On top of our outrunner motor sits the piece that joins shaft, magnet ring and propeller. It turns at up to 50,000 rpm, so everything must run true.

Heights are from the motor's mounting face. The steel ring has a 13.2 mm bore and ends at 10.5 mm. Twelve magnets, 2.45 mm wide and 0.9 mm thick, are bonded inside it with their tops at 9.7 mm; their poles alternate, so neighbours pull together and need spacing evenly. The shaft has a 2.015 mm land above a collar whose upper face is at 11.5 mm.

The propeller sits at 14.4 mm, on two M2 screws 5 mm apart that reach 2.5 mm down. They pass 20 mN·m and 2.3 N of lift. The winding reaches 10.7 mm high, within 5 mm of the axis, and it needs cooling air. 12,000 a year, used in dust and damp.

Running true comes first, so ceiling, shaft hole and ring spigot are turned in one chucking, from aluminium 6061, which is light and is then anodised.

The ceiling is at 11.5 mm, where it lands on the shaft's collar and clears the winding by 0.8 mm. The 2 mm hole grips the shaft's land by 0.015 mm. The spigot is 13.23 mm, a 0.03 mm press in the ring, and 0.8 mm long, so it ends on the magnets' tops. Below it hang teeth 0.6 mm deep with gaps of 2.5 mm, one for each magnet.

The propeller's seat is 8.2 mm across. The metal there is 2.9 mm thick, so the threads go right through and the screws stop 0.4 mm short of the inside. At 20 mN·m each screw sees only 20 / 5 = 4 N.

Three vents of 78 degrees are milled 0.2 mm past the ceiling, which opens them to the winding. Three spokes, 1.8 mm thick, remain.

The part in build123d (millimetres):

```python
"""Bell cap."""

from functools import cache
from math import cos, hypot, radians, sin
from build123d import *

M2 = 2
MOTOR_D, MOTOR_H = 14.2, 14.4
LEAD_IN = 0.15
MAGNETS = 12
COMB_H, COMB_GAP = 0.6, 2.5  # teeth on the cap's spigot space the magnets
RING_Z, RING_H, RING_BORE = 2.5, 8, 13.2
SPIGOT_H, SPIGOT_TIGHT, CAP_BORE, CAP_CEILING = 0.8, 0.03, 11.8, 11.5
SPOKE_TOP, SPOKE_CHAMFER, SPOKES, SEAT_D = 13.3, 0.7, 3, 8.2
VENT_FLOOR, VENT_AT, VENT_SPAN, VENT_R = 11.3, 4.3, 78, 1.1
SHAFT_HOLE = 2
PROP_SCREW_PITCH = 5
DOWN = (Align.CENTER, Align.CENTER, Align.MAX)


def polar(r, angle):
    return r * cos(radians(angle)), r * sin(radians(angle))


def turned(profile):
    """A closed (radius, z) profile, as the face that is revolved about z."""
    with BuildSketch(Plane.XZ) as s:
        with BuildLine():
            Polyline(*profile, close=True)
        make_face()
    return s.sketch


@cache
def cap_vents():
    with BuildSketch() as vent:
        Polygon((0, 0), polar(MOTOR_D, -VENT_SPAN / 2), polar(MOTOR_D, VENT_SPAN / 2), align=None)
        Circle(VENT_AT, mode=Mode.SUBTRACT)
        fillet([v for v in vent.vertices() if hypot(v.X, v.Y) < MOTOR_D / 2], VENT_R)
    with BuildSketch() as s, PolarLocations(0, SPOKES):
        add(vent.sketch)
    return s.sketch


PROP_SCREWS = [(0, -PROP_SCREW_PITCH / 2), (0, PROP_SCREW_PITCH / 2)]

shoulder, spigot, r = RING_Z + RING_H, (RING_BORE + SPIGOT_TIGHT) / 2, MOTOR_D / 2
foot = shoulder - SPIGOT_H
with BuildPart() as p:
    revolve(turned([(SHAFT_HOLE / 2, CAP_CEILING), (CAP_BORE / 2, CAP_CEILING), (CAP_BORE / 2, foot - COMB_H), (spigot - LEAD_IN, foot - COMB_H),
                    (spigot, foot), (spigot, shoulder), (r, shoulder), (r, SPOKE_TOP - SPOKE_CHAMFER), (r - SPOKE_CHAMFER, SPOKE_TOP),
                    (SEAT_D / 2, SPOKE_TOP), (SEAT_D / 2, MOTOR_H), (SHAFT_HOLE / 2, MOTOR_H)]), Axis.Z)
    with Locations((0, 0, foot)), PolarLocations(spigot, MAGNETS):
        Box(COMB_GAP, COMB_GAP, COMB_H, align=DOWN, mode=Mode.SUBTRACT)
    extrude(Pos(Z=VENT_FLOOR) * cap_vents(), MOTOR_H, dir=(0, 0, 1), mode=Mode.SUBTRACT)
    with Locations(*PROP_SCREWS):
        Hole(M2 / 2)

result = p.part
```
